In a robot vacuum, a toothed pulley drives the brush roller through a short shaft. Design that shaft.

Positions run along its axis from the roller-side face of the larger bearing, positive toward the pulley.

- Larger bearing: bore 5, from 0 to 5.
- Acetal pulley: from 5 to 12.4.
- Smaller bearing: bore 3, from 12.9 to 15.9.
- Acetal drive plug of the roller: from 0 to -20; it can grip the shaft beyond -12.8.
- The bores of pulley and plug will be made to suit the shaft.
- The larger bearing goes on from one end.
- Torque 0.06 N·m running, 0.2 N·m peak, 1,300 rpm.
- Belt pull up to 50 N at 8.7; roller load up to 10 N at -16.
- Hair, dust and damp; 300,000 a year.

Damp and hair reach the roller's end, so the shaft is stainless steel 304. It is cold headed from wire, which wastes almost nothing, and only the two bearing seats are ground.

The body is 32 mm long, with a 5 mm journal in its middle. Both ends are reduced to 4.7 mm over 7.4 mm and knurled. The larger bearing slides over an end without being scratched, and the knurls bite into the acetal of plug and pulley to carry the torque.

Beyond the pulley a stub 3 mm across and 3.5 mm long runs in the smaller bearing, so the belt pulls between two supports. The load there is (50 × 6.2 + 10 × 18.5) / 11.9 = 42 N. Acting 2 mm from the stub's root, it bends it with 42 × 2 / 2.65 = 32 MPa, which is low for this steel.

Chamfers of 0.3 mm lead the ends in.

CAD program (OpenSCAD, mm):

```openscad
// Axle. The roller's shaft: plug and pulley sit on its knurls, and the stub runs in the smaller bearing.
//
// z = 0 is its end in the roller, at -19.6 in the brief's positions; z points toward the pulley.

$fn = 96;

AXLE_D = 5;
AXLE_L = 32;
AXLE_END_D = 4.7;
AXLE_END_L = 7.4;
AXLE_LEAD = 0.3;
AXLE_TIGHT = 0.006;
AXLE_STUB = [3, 3.5];

// A knurled end, thinner than the journal so that it passes through the larger bearing; the journal is k5.
end = AXLE_END_D / 2;
axle_end = [
    [end - AXLE_LEAD, 0],
    [end, AXLE_LEAD],
    [end, AXLE_END_L],
    [(AXLE_D + AXLE_TIGHT) / 2, AXLE_END_L + AXLE_LEAD]
];

stub = (AXLE_STUB[0] + AXLE_TIGHT) / 2;
tip = AXLE_L + AXLE_STUB[1];

module axle_profile() {
    polygon(concat(
        [[0, 0]],
        axle_end,
        [for (i = [3:-1:0]) [axle_end[i][0], AXLE_L - axle_end[i][1]]],
        [[stub, AXLE_L], [stub, tip - AXLE_LEAD], [stub - AXLE_LEAD, tip], [0, tip]]
    ));
}

module axle() {
    rotate_extrude() axle_profile();
}

axle();
```
